- Right-hand bearing of a tilting drone camera, and the cover of its support.
- Datum: middle of the tilt axis; this side is −x; mm.
- Support: a fixed round cheek, 14 across, with a flat rim at x −15.9 and a hollow 10.4 wide inside it. It has a 5.2 hole on the axis and a 1.4 hole 4.4 above. Its edge has half of a ball-shaped dimple, 3 across, centred at x −15.9, 3.6 ahead of the axis and 6.7 above it; the other half falls in this part.
- Camera housing: a 5.2 hole through its wall, from x −12.7 to −11.6, which turns by 90°. Behind the wall there is room to x −5.
- The camera weighs under 8 g, and its drive sits on the other side.
- A folded rotor pod, 20 across, stands with its axis at x −26.7, 14.5 behind the tilt axis.
- Fitted from outside after the camera is in place. 60,000 a year.

The camera must already hang in its fork when this piece goes in, so cap and bearing pin are one part, pushed in from the side and glued.

The trunnion reaches to x −10, through the housing's wall and 1.6 mm past it. It is 4.9 mm across near the tip and slightly thicker toward the cap, which leaves about 0.25 mm of play. With a few grams to carry, moulded ABS on ABS is good enough. A 0.3 mm chamfer helps it find the bore.

A 1.2 mm peg enters the upper hole and keeps the cap from turning with the camera. The cap's rim matches the 14 mm cheek and is 2.5 mm deep, with a rounded outer edge that stays clear of the folded pod.

The trunnion is cored so that it won't sink, and the core opens into a keyed socket at the tip. The rim also carries half a dimple and a small pip.

The part in CadQuery (millimetres):

```python
"""Cheek cap right."""

import math
import cadquery as cq

FINE_DRAFT = 0.5
GAP = 0.1  # on each side of covers, inserts and pegs
LEAD_IN = 0.3
CHEEK_D, CHEEK_X, TRUNNION_D, TRUNNION_X = 14, (13.2, 15.9, 18.4), 5, 10
DIMPLE_ANGLE, DIMPLE_D, PIP_ANGLE, PIP_D, CAP_PEG, PEG_D = 118, 3, -108, 2.6, (0, 4.4), 1.2
SPLINE_D, SPLINE_FLAT, SPLINE_H = 2.8, 1.15, 2.6


def slope(angle):
    return math.tan(math.radians(angle))


def polar(r, angle):
    return r * math.cos(math.radians(angle)), r * math.sin(math.radians(angle))


def spline_socket(cap, z0, z1):
    """A socket for a servo's shaft, with a crush rib to press it against the flat. Only the left cap takes a shaft; in this one the socket stays empty."""
    d = SPLINE_D + GAP
    half = math.sqrt(d * d / 4 - SPLINE_FLAT * SPLINE_FLAT)
    socket = (
        cq.Workplane("YZ", origin=(z0, 0, 0))
        .moveTo(SPLINE_FLAT, half)
        .threePointArc((-d / 2, 0), (SPLINE_FLAT, -half))
        .close()
        .extrude(z1 - z0)
    )
    rib = (
        cq.Workplane("YZ", origin=(z0, -SPLINE_D / 2 - 0.36, 0))
        .circle(0.4)
        .extrude(z1 - z0)
        .faces("<X")
        .chamfer(LEAD_IN)
    )
    return cap.cut(socket).union(rib)


def cheek_dimple():
    """The dimple on a cheek's rim; half of it lies in the fork and half in the cap."""
    return (
        cq.Workplane("XY")
        .sphere(DIMPLE_D / 2)
        .rotate((0, 0, 0), (1, 0, 0), DIMPLE_ANGLE + 90)
        .translate((CHEEK_X[1], *polar(CHEEK_D / 2 + 0.6, DIMPLE_ANGLE)))
    )


def make_cheek_cap_left():
    inner, joint, outer = CHEEK_X
    r, sleeve = CHEEK_D / 2, TRUNNION_D / 2

    cap = (
        cq.Workplane("XY")
        .moveTo(joint, r - 1.8)
        .lineTo(joint, r)
        .lineTo(outer - 1.2, r)
        .tangentArcPoint((outer, r - 1.2), relative=False)
        .lineTo(outer, 3.4)
        .lineTo(outer - 0.2, 3.2)
        .lineTo(outer - 0.2, 0)
        .lineTo(TRUNNION_X, 0)
        .lineTo(TRUNNION_X, sleeve - LEAD_IN)
        .lineTo(TRUNNION_X + LEAD_IN, sleeve - 0.05)
        .lineTo(outer - 1.2, sleeve + 0.02)
        .lineTo(outer - 1.2, r - 1.8)
        .close()
        .revolve(360, (0, 0), (1, 0))
    )

    peg_h = (outer - 1) - (inner + 0.3)
    peg = cq.Solid.makeCone(
        PEG_D / 2,
        PEG_D / 2 - peg_h * slope(FINE_DRAFT),
        peg_h,
        cq.Vector(outer - 1, *CAP_PEG),
        cq.Vector(-1, 0, 0),
    )
    pip = (
        cq.Workplane("YZ", origin=(joint, *polar(r - 0.3, PIP_ANGLE)))
        .circle(PIP_D / 2)
        .extrude(1.5)
        .faces(">X")
        .chamfer(0.3)
    )
    cap = cap.union(cq.Workplane(obj=peg)).union(pip)

    cap = spline_socket(cap, TRUNNION_X, TRUNNION_X + SPLINE_H)

    bore_h = outer - 1.3 - TRUNNION_X
    bore = cq.Solid.makeCone(
        1.9 / 2,
        1.9 / 2 - bore_h * slope(FINE_DRAFT),
        bore_h,
        cq.Vector(TRUNNION_X, 0, 0),
        cq.Vector(1, 0, 0),
    )
    return cap.cut(cq.Workplane(obj=bore)).cut(cheek_dimple())


result = make_cheek_cap_left().mirror("YZ")
```
